Closes the top of a robot head's sheet cover, and the joint toward a fixed hood behind it.

- The cover is 1.2 mm steel, open at top and rear. Inside it is 72.6 wide; its front corners have an inside radius of 6.8.
- From the cover's outer front face: the front sheet's inner face is at 1.2, and the side walls end at 93.
- This part is welded to the walls, flush with their upper edges, and coated with them.
- The hood's roof lies 3.8 below those edges. Its rear wall's outer face is at 91.6 and runs down from there.
- A conduit fitting stands on that wall, with its upper end 26 below the cover's top.
- The whole cover lifts straight up for service; the hood stays.
- Four M3 screws hold the cover, through holes in its side walls that are 3.8 wide before coating.
- Drips from above must not run into the joint. No load but handling. 400 a year.

Water on a flat lid would run off the rear edge and into the gap above the hood, so the lid turns down there. It is 1.2 mm steel, the same as the walls it is welded to, laser-cut with one bend.

The lid is 72.6 wide and fills the cover from the front sheet to the ends of the side walls, with its front corners rounded by 6.8 to follow the bends. The weld can then be ground flush.

The lip is 10 high overall. It laps the hood's rear wall by 6.2 and ends 16 above the conduit fitting. It hangs outside the wall, so the cover still lifts straight off.

Between lip and hood there is 0.2 mm of bare metal gap. Two powder coats of 0.07 leave only 0.06, and bending easily scatters by 0.2, so a lip can rub on the hood. Such a cover is set back on its screws: the coated holes are 3.66 wide, which gives (3.66 - 3) / 2 = 0.33. A lip that is 0.2 out then still has a gap of 0.06 - 0.2 + 0.33 = 0.19. The first covers need a fit check there. The part is coated after welding, which also covers the ground seams.

The part in CadQuery (millimetres):

```python
"""Head top. Welded into the head cover and ground flush; its lip laps the motor hood.

The cover's outer front face is at y = -12 and its top at z = 432; y runs to the rear.
"""

import cadquery as cq

SHEET = 1.2  # all covers
BEND = 1.2  # inside radius
HEAD_HALF = 37.5
HEAD_FRONT = -12
HEAD_REAR = 81
HEAD_Z = (255, 432)
HEAD_CORNER = 8
HEAD_IN = HEAD_HALF - SHEET

front, corner, top = HEAD_FRONT + SHEET, HEAD_CORNER - SHEET, HEAD_Z[1]
lid = (
    cq.Workplane("YZ", origin=(-HEAD_IN, 0, 0))
    .polyline(
        [
            (front, top),
            (HEAD_REAR, top),
            (HEAD_REAR, top - 10),
            (HEAD_REAR - SHEET, top - 10),
            (HEAD_REAR - SHEET, top - SHEET),
            (front, top - SHEET),
        ]
    )
    .close()
    .extrude(2 * HEAD_IN)
    .edges("|Z and <Y")
    .fillet(corner)
    .edges("|X and >Y and >Z")
    .fillet(BEND + SHEET)
    .edges(cq.selectors.NearestToPointSelector((0, HEAD_REAR - SHEET, top - SHEET)))
    .fillet(BEND)
)

result = lid
```
